This is the middle stage of a telescopic arm that drags totes. It slides 425 mm forward. y is from the fork's axis, z from its floor.

- Outer face: ball-rail blocks at y = -277 and -172, z = 119, M4 on 26 mm squares; belt link, two M4 at y = -217 ±14, z = 59.
- Inner face: 620 mm ball rail from y = -298, z = 74; four M4 stop pins for the blocks that run on it, at y = -293.5 and 309.5, z = 60 and 88.
- 8 mm studs: belt idlers at (-292.5, 167) and (302.5, 167), the front one adjustable by 6 mm; cable sheave at (-275, 228).
- A fixed anchor crosses above at z = 181, y 207 to 277.
- At home a finger block, 45 mm high, reaches into its plane from y = 310, z = 119; the 25 mm servo behind it, 58 mm long, passes close by.
- An M4 pin at (-234, 14.5) pushes a tray home with 85 N.
- A jam puts 350 N on the finger, 112 mm inboard.
- 400 a year; keep it thin.

Thinness matters because each millimetre widens the fork, so this is a 6 mm plate of 6061-T6, laser-cut, tapped and anodised. In a jam the finger bends it sideways with 350 x 112 = 39 N m. Over the plain 121 mm height that is 39,200 / 726 mm³ = 54 MPa, even without the steel rail, which is stiffer than the plate.

The fixed anchor shapes the top edge. Between the ends it stays at z = 170, 11 mm below the anchor. The front idler needs an ear to z = 184, which starts 7 mm ahead of the anchor and moves away from it. The rear ear, to z = 244, carries the sheave and stops 24 mm short of the anchor at full stroke.

A stepped notch in the front end, 50 mm and then 33 mm high, takes finger block and servo at home. A tab hangs to z = 8 for the tray's pin. The front idler's hole is a slot, 14.5 x 8.5 mm, to tension its belt.

The model, in build123d:

```python
"""Middle arm."""

from math import acos, pi, sin, tan
from build123d import *

CLEAR = {2: 2.6, 3: 3.4, 4: 4.5, 5: 5.5, 6: 6.6, 8: 9, 10: 11, 16: 16.5, 22: 22.5}
IDLER_SLOT = 8.5
BELT_TAKE_UP = 6


def grid(us, vs):
    return [(u, v) for u in us for v in vs]


def square(u, v, across, along=None):
    along = along or across
    return grid((u - across / 2, u + across / 2), (v - along / 2, v + along / 2))


THIN_BELT_T = 1.5
STROKE = 425
ARM_TEETH = 28
DOUBLING_TEETH = 16
RAIL_L = 620
RAIL_HOLES = [35 + 60 * k for k in range(10)]
BLOCK_L = 61
BLOCK_HOLES = 26
BLOCK_PITCH = 105
MIDDLE_T = 6
ARM_TIP_Y, ARM_Z, MIDDLE_TOP, IDLER_EAR = 322, 49, 170, (284, 184)
RAIL_1, RAIL_2 = (-320, 119), (ARM_TIP_Y - RAIL_L, 74)
BLOCKS_1, BLOCKS_2 = [[(y + BLOCK_PITCH * k, z) for k in (0, 1)] for y, z in ((-277, RAIL_1[1]), (-257, RAIL_2[1]))]
END_STOP_D, END_STOP_OFF = 12, 14
END_STOPS_1, END_STOPS_2 = [[(y, a[1] + way * END_STOP_OFF) for way in (1, -1) for y in (a[0] - (BLOCK_L + END_STOP_D) / 2, b[0] + STROKE + (BLOCK_L + END_STOP_D) / 2)]
                            for a, b in (BLOCKS_1, BLOCKS_2)]
ARM_SHAFT = (-316, 30)
ARM_PULLEY_D, DOUBLING_D = [round(5 * teeth / pi - 1.22, 1) for teeth in (ARM_TEETH, DOUBLING_TEETH)]
DOUBLING_IDLERS = [(-292.5, 167), (302.5, 167)]
LINK_Y = -217
LINK_SIZE = (26, 70, 12)
LINK_HOLES = 28
MAIN_GRIP_Z = ARM_SHAFT[1] + ARM_PULLEY_D / 2 + THIN_BELT_T  # links and anchors lie on the belts' backs, the toothed clamps inside the loops
INNER_GRIP_Z = DOUBLING_IDLERS[0][1] - DOUBLING_D / 2 - THIN_BELT_T
ANCHOR_Y, ANCHOR_W, ANCHOR_H = 242, *LINK_SIZE[1:]
ANCHOR_Z = DOUBLING_IDLERS[0][1] + DOUBLING_D / 2 + THIN_BELT_T
CLIP_AXIS = 3
SHEAVE_D = 64
SHEAVE = (-275, ANCHOR_Z + ANCHOR_H + CLIP_AXIS + SHEAVE_D / 2)
FINGER_Z = 119
KNUCKLE_SIZE = (30, 25, 45)
KNUCKLE_CHEEK = 12.5
KNUCKLE_Y = ARM_TIP_Y + 1 - KNUCKLE_CHEEK
SERVO_D = 25
SERVO_L = 58
SLIDE_H = 13
TOTE_TRAY_T = 3
EAR_Y = (-270, -240)
TAB_L = 45
TRAY_CATCH = (EAR_Y[1] + END_STOP_D / 2, SLIDE_H + TOTE_TRAY_T / 2)


def outline(corners, plane=Plane.XY):
    """A face through corners (u, v) or (u, v, radius)."""
    if sum(a[0] * b[1] - a[1] * b[0] for a, b in zip(corners, corners[1:] + corners[:1])) < 0:
        corners = corners[::-1]
    points, runs = [Vector(c[0], c[1]) for c in corners], []
    for k, (corner, p) in enumerate(zip(corners, points)):
        radius = corner[2] if len(corner) > 2 else 0
        a, b = (points[k - 1] - p).normalized(), (points[(k + 1) % len(points)] - p).normalized()
        half = acos(max(-1, a.dot(b))) / 2
        runs.append([p + a * (radius / tan(half)), p + (a + b).normalized() * (radius / sin(half) - radius), p + b * (radius / tan(half))] if radius else [p])
    edges = []
    for run, following in zip(runs, runs[1:] + runs[:1]):
        if len(run) == 3:
            edges.append(Edge.make_three_point_arc(*run))
        if (run[-1] - following[0]).length > 1e-6:
            edges.append(Edge.make_line(run[-1], following[0]))
    return plane * Face(Wire(edges))


def rect(u0, u1, v0, v1, radius=0, plane=Plane.XY):
    return outline([(u0, v0, radius), (u1, v0, radius), (u1, v1, radius), (u0, v1, radius)], plane)


def slot_across(u, v, length, width, plane=Plane.XY):
    """A round-ended slot along u."""
    return rect(u - length / 2, u + length / 2, v - width / 2, v + width / 2, width / 2, plane)


def cut(face, depth=None):
    """Cuts a face through the piece, or so deep behind itself."""
    extrude(face, -depth if depth else 3000, both=not depth, mode=Mode.SUBTRACT)


def holes(plane, points, d, depth=None):
    with Locations(*[plane.location * Pos(*p) for p in points]):
        Cylinder(d / 2, depth or 6000, align=(Align.CENTER, Align.CENTER, Align.MAX if depth else Align.CENTER), mode=Mode.SUBTRACT)


def flipped(points):
    return [(u, -v, *r) for u, v, *r in points]


RAIL_1_SCREWS, RAIL_2_SCREWS = [[(y + s, z) for s in RAIL_HOLES[1::2]] for y, z in (RAIL_1, RAIL_2)]
BLOCK_1_SCREWS, BLOCK_2_SCREWS = [[p for b in blocks for p in square(*b, BLOCK_HOLES)] for blocks in (BLOCKS_1, BLOCKS_2)]
MAIN_LINK_SCREWS, INNER_LINK_SCREWS = [grid((LINK_Y - LINK_HOLES / 2, LINK_Y + LINK_HOLES / 2), (z,)) for z in (MAIN_GRIP_Z + LINK_SIZE[2] / 2, INNER_GRIP_Z - LINK_SIZE[2] / 2)]


def idler_slot(y, z):
    cut(slot_across(y, z, IDLER_SLOT + BELT_TAKE_UP, IDLER_SLOT, Plane.YZ))


with BuildPart() as arm:
    front, (ear_y, ear_z) = BLOCKS_1[0][0] - 33, IDLER_EAR
    tab = [(EAR_Y[1], ARM_Z, 3), (EAR_Y[1], 8, 2), (EAR_Y[1] + TAB_L, 8, 2), (EAR_Y[1] + TAB_L, ARM_Z, 3)]
    knuckle, servo = KNUCKLE_SIZE[2] / 2 + 2.5, SERVO_D / 2 + 4  # the notch in which both lie at home
    half = [(ARM_TIP_Y, knuckle, 2), (KNUCKLE_Y - 10, knuckle, 2), (KNUCKLE_Y - 10, servo, 2), (KNUCKLE_Y - SERVO_L - 6, servo, 8)]
    notch = [(y, FINGER_Z + z, radius) for y, z, radius in flipped(half) + half[::-1]]
    tip = [(ARM_TIP_Y, ear_z, 5), (ear_y, ear_z, 5), (ear_y, MIDDLE_TOP, 4)]
    ear = [(SHEAVE[0] + 33, MIDDLE_TOP, 10), (SHEAVE[0] + 15, SHEAVE[1] + 16, 12), (SHEAVE[0] - 15, SHEAVE[1] + 16, 12), (front, ear_z, 10)]
    extrude(outline([(front, ARM_Z, 5), *tab, (ARM_TIP_Y, ARM_Z, 5), *notch, *tip, *ear], Plane.YZ), MIDDLE_T)
    holes(Plane.YZ, BLOCK_1_SCREWS + MAIN_LINK_SCREWS, CLEAR[4])
    holes(Plane.YZ, RAIL_2_SCREWS + END_STOPS_2 + [TRAY_CATCH], 4)
    holes(Plane.YZ, [DOUBLING_IDLERS[0], SHEAVE], IDLER_SLOT)
    idler_slot(*DOUBLING_IDLERS[1])

result = arm.part
```
